Housing between a robot's forearm and its first turning wrist body. Datum: roll axis, z = 0 at the back face.

- Behind: a 16 mm plate, radius 112 about the axis and 46 about (−76, ±61). Six clearance holes for M6 on Ø209 at ±18, ±54, ±90°; two at (−103, ±82); 6 mm dowels on Ø209 at ±72°. Behind the plate is the forearm's flange: the six screws come forward through its 12 mm, and the other two end in M6 threads in it.
- Crossed-roller bearing 150 × 180 × 13, z = 90 to 103. Its retainer, Ø195.6, has twelve M4 screws on Ø188.
- Seal 160 × 178 × 7, flush with the front at z = 130. The turning body starts at 131.
- A ring, bore 196, covers z = 104 to 130.
- Inside: gears up to Ø171, z = 24 to 66; pinion holders Ø47 at (−76, 61), (−60, −61), (−76.5, 0).
- Load: 250 N m of torque, about 110 N m of tilt.
- Grease inside, solvent outside. Low mass matters. 300 a year.

A round bearing end has to grow into a three-lobed gear room, which is a job for a core. I sand-cast it in A356, treat it to T6 and bore it from both ends.

The bearing's accuracy sets the gear meshes, so its seat is ground to Ø180.02. It is 12.8 mm deep for a 13 mm ring: the ring stands 0.2 mm proud and the retainer clamps it, not the casting. Behind it a 196 mm bore clears the gears and lets the bearing in. The seal gets its own Ø178 seat at the front.

The front end is turned to Ø195.8 over 26 mm, leaving 0.2 mm for bonding the ring.

Six M6 at 8 kN grip 6 × 8 × 0.15 × 0.1045 = 0.75 kN m, three times the torque. The two lobe screws go in from the front through long counterbores. A plugged M10×1 port takes grease.

The part in CadQuery (millimetres):

```python
"""Wrist collar. Here z = 0 lies 242 mm in front of the back face: add 242 to get the brief's z."""

import math
import cadquery as cq

ROLLER_PLAY = 0.02
GLUE_PLAY = 0.2
DRAFT = math.tan(math.radians(1.2))
LOBE = (-76, 61)
COLLAR = [(0, 0, 112), (*LOBE, 46), (LOBE[0], -LOBE[1], 46)]
COLLAR_BACK = -242
COLLAR_SHOULDER = -166
BAND_BACK = -138
ROLL_BACK = -111
MAIN_BEARING = (150, 180, 13)
MAIN_SEAL = (160, 178, 7)
HUB_END = -152
BAND_BORE = 196
PROUD = 0.2


def outline(circles, grow=0, z=0):
    """The closed wire round circles, set out by grow."""
    normals = []
    for (ax, ay, ra), (bx, by, rb) in zip(circles, circles[1:] + circles[:1]):
        normals.append(math.atan2(by - ay, bx - ax) - math.acos((ra - rb) / math.hypot(bx - ax, by - ay)))
    path = cq.Workplane("XY", origin=(0, 0, z))
    for k, (x, y, r) in enumerate(circles):
        come, go = normals[k - 1], normals[k]
        swing = (go - come) % (2 * math.pi)
        start, middle, end = [
            (x + (r + grow) * math.cos(a), y + (r + grow) * math.sin(a)) for a in (come, come + swing / 2, go)
        ]
        path = path.lineTo(*start) if k else path.moveTo(*start)
        path = path.threePointArc(middle, end)
    return path.close()


def mound(circles, root, tip, grow=0):
    """A drafted pad that has the outline at its tip and widens toward its root."""
    wires = [outline(circles, grow + DRAFT * abs(tip - root), root).val(), outline(circles, grow, tip).val()]
    return cq.Workplane(obj=cq.Solid.makeLoft(wires, True))


def turned(*corners):
    """A solid of revolution about Z through corners (r, z)."""
    return cq.Workplane("XZ").polyline(corners).close().revolve(360, (0, 0, 0), (0, 1, 0))


def point_of(d, angle=140):
    return d / 2 / math.tan(math.radians(angle / 2))


def tapped(m, pitch, depth):
    """A tapped hole that runs up from z = 0."""
    pilot, drilled = m - pitch, depth + 2 * pitch
    return turned(
        (0, 0), (m / 2, 0), (m / 2, depth), (pilot / 2, depth), (pilot / 2, drilled), (0, drilled + point_of(pilot))
    )


def reamed(d, depth):
    """A dowel hole that runs up from z = 0."""
    return turned((0, 0), (d / 2, 0), (d / 2, depth), (0, depth + point_of(d, 118)))


def around(pcd, start, sweep, count, z, tool):
    """Copies of a tool on a pitch circle."""
    places = cq.Workplane("XY", origin=(0, 0, z)).polarArray(pcd / 2, start, sweep, count)
    return places.eachpoint(lambda loc: tool.val().moved(loc), True)


front = ROLL_BACK - 1
floor = HUB_END + PROUD

# Drafted skin, turned down toward the front
collar = mound(COLLAR, COLLAR_BACK, ROLL_BACK + 2, grow=-2.7).intersect(
    turned(
        (0, COLLAR_BACK - 12),
        (150, COLLAR_BACK - 12),
        (150, COLLAR_SHOULDER - 6),
        (103, BAND_BACK - 1),
        (101, ROLL_BACK + 12),
        (0, ROLL_BACK + 12),
    )
)

# Front face and the spigot for the band
spigot = (BAND_BORE - GLUE_PLAY) / 2
collar = collar.cut(
    turned(
        (spigot, BAND_BACK),
        (106, BAND_BACK),
        (106, front + 4),
        (0, front + 4),
        (0, front),
        (spigot - 0.8, front),
        (spigot, front - 0.8),
    )
)

# Room in the lobes
room = [
    (-50, 40, 30),
    (LOBE[0], LOBE[1], 25),
    (-82, 0, 25),
    (LOBE[0], -LOBE[1], 25),
    (-60, -LOBE[1], 25.5),
    (-45, -40, 30),
]
collar = collar.cut(outline(room, z=COLLAR_BACK - 12).extrude(COLLAR_SHOULDER + 4 - (COLLAR_BACK - 12)))

# Main bore, with the seats of the bearing and the seal
bearing = (MAIN_BEARING[1] + ROLLER_PLAY) / 2
bearing_floor = HUB_END + MAIN_BEARING[2]
seal = MAIN_SEAL[1] / 2
collar = collar.cut(
    turned(
        (0, COLLAR_BACK),
        (98, COLLAR_BACK),
        (98, floor),
        (bearing + 0.8, floor),
        (bearing, floor + 0.8),
        (bearing, bearing_floor),
        (84, bearing_floor),
        (84, front - MAIN_SEAL[2]),
        (seal, front - MAIN_SEAL[2]),
        (seal, front - 0.8),
        (seal + 0.8, front),
        (0, front),
    )
)

# Bearing retainer screws M4, collar screws M6 and dowels
collar = collar.cut(around(188, 15, 360, 12, floor, tapped(4, 0.7, 12.8)))
collar = collar.cut(around(209, -90, 180, 6, COLLAR_BACK, tapped(6, 1, 14)))
collar = collar.cut(around(209, -72, 144, 2, COLLAR_BACK, reamed(6, 8)))

# Clearance holes in the lobes, counterbored from the front
lobe_bolts = [(LOBE[0] - 27, side * (LOBE[1] + 21)) for side in (-1, 1)]
heads = cq.Workplane("XY", origin=(0, 0, COLLAR_BACK + 22)).pushPoints(lobe_bolts)
collar = collar.cut(heads.circle(11 / 2).extrude(66))
collar = collar.cut(heads.circle(6.6 / 2).extrude(-22.5))

# Grease port M10x1
angle = math.radians(-100)
way = (math.cos(angle), math.sin(angle), 0)
mouth = 111.5 + 2
port = cq.Workplane(cq.Plane((mouth * way[0], mouth * way[1], -185), (0, 0, 1), way))
collar = collar.cut(port.circle(10 / 2).extrude(-(12 + 2)))
collar = collar.cut(port.circle(9 / 2).extrude(-(16 + 2)))

result = collar
```
